Needed: the body-side half of a toy robot's white upper arm, which links a shoulder pad to a forearm. A child poses both joints by hand, and friction holds them.

Datum: the shoulder pivot at the arm's seam; x rearward, y up, z toward the body (mm).

- Shoulder pivot: a 6.9 tube along x, widening 0.6° per side from its middle. The pad's ring touches at x -6.35. An O-ring, 1.5 thick, lies against the pad's face at x 7.5 and wants about a quarter of squeeze.
- Elbow: axis along z at y -33. A 6.9 sleeve passes through, and the forearm's 15.2 round ear lies outside. A second 1.5 O-ring bears on the ear's face at z 7.35, with the same squeeze.
- The forearm bends 0 to 90° forward.
- Outer half: 4.4 spigot at (0, -19.6), for a 2.2 screw driven from this side.
- Moment at the shoulder pivot: about 29 mN m.
- Volume: 200,000 a year.

Both joints get their friction from a squeezed O-ring, so the faces that the rings press on set this part's widths. For 23% of squeeze the gap must be 1.15 mm. That puts the shoulder face at 7.5 - 1.15 = 6.35 mm and the elbow face at 7.35 - 1.15 = 6.2 mm.

The shoulder eye is a half bore of 7.1 mm in the seam, which follows the taper of the tube. The two arm halves are closed first, and the two halves of the tube then enter the eye from front and rear, in one line with their screw. At the elbow a 7.3 mm hole clears the forearm's sleeve, and the shell is cut back to 15.8 mm round the ear. A wedge cut away at the front of the elbow gives this arm's share of the 90 degrees.

The load is small, so an ABS injection moulding with a 1.6 mm wall is enough. One screw, its head sunk in a well on the side that faces the body, joins the halves.

CAD program (build123d, mm):

```python
"""Right upper arm inner."""

import math
from bisect import bisect
from functools import cache
from itertools import accumulate
from build123d import *

WALL = 1.6
DRAFT = 1.0  # degrees, walls
PIN_DRAFT = 0.6  # degrees, bosses and ribs
FAR = 40  # beyond every shell, along its pull
FLOOR = 1.3  # under a screw's head
SPIGOT = 1.0  # a boss stands so far into the opposite sleeve
SEAT = SPIGOT + FLOOR  # of a screw, from the seam
SMALL_SCREW = dict(d=2.2, length=6.5, head=4.2, high=1.8, pilot=1.75, boss=4.4, recess=4.7, sleeve=6.9)
OUTER = 1
ELBOW = (0, -33)  # below the spread pivot
ARM_TONGUE = [(-17, -6.2, 6.2, 6, 6, 3.4), (-10, -6.2, 6.2, 6.6, 6.6, 3.4), (-4, -6.2, 6.2, 7.8, 7.8, 3.4), (0, -6.2, 6.2, 8.2, 8.2, 3.4)]
UPPER_ARM = [(-33, -8.6, 9.8, 9, 9, 3), (-24, -9.6, 10.5, 9.9, 9.9, 3), (-15.6, -11.4, 11.2, 10.8, 10.8, 2.8), (-14.4, -10.4, 10.2, 9.9, 9.9, 2.8)]


def polar(at, r, degrees):
    return at[0] + r * math.cos(math.radians(degrees)), at[1] + r * math.sin(math.radians(degrees))


SPREAD_W = 6.35  # half width over the upper arm's rubbing faces
RUB_D = 9.6
ELBOW_W = 6.2
ELBOW_D = 15.2
ELBOW_SPLIT = 42  # the upper arm's share of the bend
UPPER_ARM_SCREW = (0, -19.6)


def slope(degrees):
    return math.tan(math.radians(degrees))


def outline(corners, z=0, grow=0):
    """A closed wire through corners (x, y, radius), grown all round."""
    points = [Vector(c[0], c[1], z) for c in corners]
    turn = math.copysign(1, sum(a.X * b.Y - b.X * a.Y for a, b in zip(points, points[1:] + points[:1])))
    bends = []
    for k, p in enumerate(points):
        u, v = (p - points[k - 1]).normalized(), (points[(k + 1) % len(points)] - p).normalized()
        bend = math.atan2(u.cross(v).Z, u.dot(v))
        p = p + Vector(u.Y + v.Y, -u.X - v.X) * (turn * grow / (1 + u.dot(v)))
        r = max(corners[k][2] + grow * math.copysign(1, bend * turn), 0.1) if corners[k][2:] and corners[k][2] else 0
        run = r * math.tan(abs(bend) / 2)
        bends.append((p - u * run, p + (v - u).normalized() * (r / math.cos(bend / 2) - r) if r else None, p + v * run))
    edges = []
    for (start, middle, end), following in zip(bends, bends[1:] + bends[:1]):
        edges += [Edge.make_three_point_arc(start, middle, end)] if middle is not None else []
        edges.append(Edge.make_line(end, following[0]))
    return Wire(edges)


def prism(corners, z0, z1, draft=0.0, grow=0.0):
    """The outline at z0, drawn out to z1; a positive draft widens it on the way."""
    if not draft:
        return Solid.extrude(Face(outline(corners, z0, grow)), (0, 0, z1 - z0))
    return Solid.make_loft([outline(corners, z0, grow), outline(corners, z1, grow + abs(z1 - z0) * slope(draft))], ruled=True)


def post(at, d, z0, z1, draft=0.0):
    """A round post of diameter d at z0; a positive draft widens it toward z1."""
    base = Plane((*at, z0), x_dir=(0.8, 0.6, 0), z_dir=(0, 0, z1 - z0))
    high = abs(z1 - z0)
    return Solid.make_cone(d / 2, d / 2 + high * slope(draft), high, base) if draft else Solid.make_cylinder(d / 2, high, base)


def turned(profile, at=(0, 0)):
    """A profile of (radius, z) revolved about an upright axis."""
    return Solid.revolve(Face(Wire.make_polygon([(at[0] + 0.8 * r, at[1] + 0.6 * r, z) for r, z in profile])), 360, Axis((*at, 0), (0, 0, 1)))


def sleeve(at, screw=SMALL_SCREW):
    return post(at, screw["sleeve"], -SPIGOT, FAR, PIN_DRAFT)


def recess(at, screw=SMALL_SCREW, seat=SEAT):
    """The well, clearance hole and spigot socket of a screw."""
    well, hole, socket = screw["recess"] / 2, screw["d"] / 2 + 0.15, screw["boss"] / 2 + 0.08
    return turned([(0, -1), (socket, -1), (socket, seat - FLOOR), (hole, seat - FLOOR), (hole, seat), (well, seat),
                   (well + FAR * slope(PIN_DRAFT), seat + FAR), (0, seat + FAR)], at)


def less(shape, *others):
    return shape.cut(*others)


def common(shape, other):
    return Compound(shape.intersect(other).solids())


def above_seam(shape, z=0):
    return common(shape, Solid.make_box(600, 600, 100, Plane((-300, -300, z))))


def dome(row, tip, across=1.0):
    """Rows that close a skin from this row up to the height tip."""
    y, x0, x1, d0, d1, n = row
    middle, half = (x0 + x1) / 2, (x1 - x0) / 2
    return [(y + (tip - y) * math.sqrt(1 - f * f), middle - half * (1 - across * (1 - f)), middle + half * (1 - across * (1 - f)), d0 * f, d1 * f, n)
            for f in (0.93, 0.8, 0.6, 0.4, 0.2)]


def blend(rows):
    """Rows at fine steps, on curves that pass through the given ones and never overshoot them."""
    steps = [math.hypot(b[0] - a[0], max(abs(v - u) for u, v in zip(a[1:5], b[1:5]))) for a, b in zip(rows, rows[1:])]
    rates = [[(v - u) / h for u, v in zip(a, b)] for a, b, h in zip(rows, rows[1:], steps)]
    slopes = [rates[0], *([2 * p * q / (p + q) if p * q > 0 else 0 for p, q in zip(a, b)] for a, b in zip(rates, rates[1:])), rates[-1]]
    fine = []
    for k, h in enumerate(steps):
        for t in (i / math.ceil(h * 8) for i in range(math.ceil(h * 8))):
            fine.append([(1 + 2 * t) * (1 - t) ** 2 * a + t * (1 - t) ** 2 * h * p + t * t * (3 - 2 * t) * b + t * t * (t - 1) * h * q
                         for a, b, p, q in zip(rows[k], rows[k + 1], slopes[k], slopes[k + 1])])
    return [*fine, list(rows[-1])]


def sunk(fine, inset):
    """The rows of a surface that lies so far under the given one (or over it, if negative)."""
    if not inset:
        return fine
    heights, way, out = [r[0] for r in fine], math.copysign(1, inset), []
    low, high = heights[0] + max(inset, 0), heights[-1] - max(inset, 0)
    for y in (low + (high - low) * (h - heights[0]) / (heights[-1] - heights[0]) for h in heights):
        near = [(r, math.sqrt(max(inset**2 - (r[0] - y) ** 2, 0)))
                for r in fine[max(bisect(heights, y - abs(inset)) - 1, 0):bisect(heights, y + abs(inset)) + 1]]
        sizes = [s * way * min(s * way * r[i] - reach for r, reach in near) for i, s in ((1, -1), (2, 1), (3, 1), (4, 1))]
        out.append([y, *sizes, *fine[bisect(heights, y) - 1][5:]])
    return out


def section(row, half, tilt):
    """The arch of one half at a row. Its feet lie just past the seam, and its sides lean in for draft."""
    y, x0, x1, deep = *row[:3], max(row[3 + half], 0.6) + 1
    middle, wide, lean = (x0 + x1) / 2, (x1 - x0) / 2, slope(1.5 * DRAFT) * deep
    fine = []
    for k in range(401):
        t = k * math.pi / 400
        n = row[5] + (row[6] - row[5]) * (1 + math.cos(t)) / 2
        rise = math.sin(t) ** (2 / n) if 0 < k < 400 else 0
        fine.append(Vector(middle + (wide - lean * (rise - 1 / deep)) * math.copysign(abs(math.cos(t)) ** (2 / n), math.cos(t)),
                           y + tilt * (deep * rise - 1), deep * rise - 1))
    run = [0, *accumulate((b - a).length for a, b in zip(fine, fine[1:]))]
    spots = [(bisect(run, s := run[-1] * k / 14) - 1, s) for k in range(1, 14)]
    points = [fine[0], *(fine[i] + (fine[i + 1] - fine[i]) * ((s - run[i]) / (run[i + 1] - run[i])) for i, s in spots), fine[-1]]
    ways = [Vector(-lean, way * tilt * deep, way * deep).normalized() * (run[-1] / 14) for way in (1, -1)]
    return Wire([Edge.make_spline(points, ways, parameters=list(range(15)), scale=False), Edge.make_line(points[-1], points[0])])


def skin(rows, half, inset=0.0):
    """One half of a smooth body through rows, with draft on both its ends; with inset, the same under a wall that thick."""
    fine = sunk(blend([(*r[:5], *(r[5] if isinstance(r[5], tuple) else (r[5], r[5]))) for r in rows]), inset)
    run = [0, *accumulate(math.hypot(b[0] - a[0], 1.5 * max(abs(v - u) for u, v in zip(a[1:5], b[1:5]))) for a, b in zip(fine, fine[1:]))]
    count, arches = min(3 * len(rows), 30), []
    for k in range(count + 1):
        i = min(bisect(run, run[-1] * k / count), len(run) - 1) - 1
        t = (run[-1] * k / count - run[i]) / (run[i + 1] - run[i])
        row = [a + (b - a) * t for a, b in zip(fine[i], fine[i + 1])]
        arches.append(section(row, half, slope(DRAFT) * (1 - 2 * (row[0] - fine[0][0]) / (fine[-1][0] - fine[0][0]))))
    return above_seam(Solid.make_loft(arches))


def elbow_wedge(a0, a1, inset):
    """What lies between two planes through the elbow's axis is left free for bending."""
    return prism([ELBOW, polar(ELBOW, 30, a0), polar(ELBOW, 45, (a0 + a1) / 2), polar(ELBOW, 30, a1)], -1, FAR, PIN_DRAFT, inset + 0.01)


@cache
def upper_arm_body(inset=0.0):
    with BuildPart() as arm:
        add(skin(UPPER_ARM, OUTER, inset))
        add(elbow_wedge(180 - ELBOW_SPLIT, 260, inset), mode=Mode.SUBTRACT)
        add(post(ELBOW, ELBOW_D + 0.6 + 2 * inset, ELBOW_W - inset, FAR, DRAFT), mode=Mode.SUBTRACT)
        add(post(ELBOW, ELBOW_D - 1 - 2 * inset, 0, ELBOW_W - inset, -DRAFT))
        add(skin([(-19, *ARM_TONGUE[0][1:]), *ARM_TONGUE[1:], *dome(ARM_TONGUE[-1], 8.2, 0.25)], OUTER, inset))
    return arm.part


def upper_arm_notches(grow=0.0):
    """The eye that turns on the pad's pivot tube."""
    d = SMALL_SCREW["sleeve"] + 0.2 + 2 * grow
    return [Rot(0, a, 0) * post((0, 0), d, -SPIGOT, 12, PIN_DRAFT) for a in (90, -90)]


def upper_arm_half(fastening):
    with BuildPart() as shell:
        add(upper_arm_body())
        add([above_seam(Rot(0, a, 0) * turned([(0, 5), (RUB_D / 2, 5), (RUB_D / 2, SPREAD_W - 0.01), (0, SPREAD_W + 0.04)])) for a in (90, -90)])  # faces for the pad's rings
        add(less(upper_arm_body(WALL), fastening), mode=Mode.SUBTRACT)
        for eye in upper_arm_notches():
            add(eye, mode=Mode.SUBTRACT)
        add(post(ELBOW, SMALL_SCREW["sleeve"] + 0.4, 2, FAR), mode=Mode.SUBTRACT)
    return shell.part


@cache
def make_right_upper_arm_inner():
    with BuildPart() as shell:
        add(upper_arm_half(sleeve(UPPER_ARM_SCREW)))
        add(recess(UPPER_ARM_SCREW), mode=Mode.SUBTRACT)
    return shell.part


result = make_right_upper_arm_inner()
```
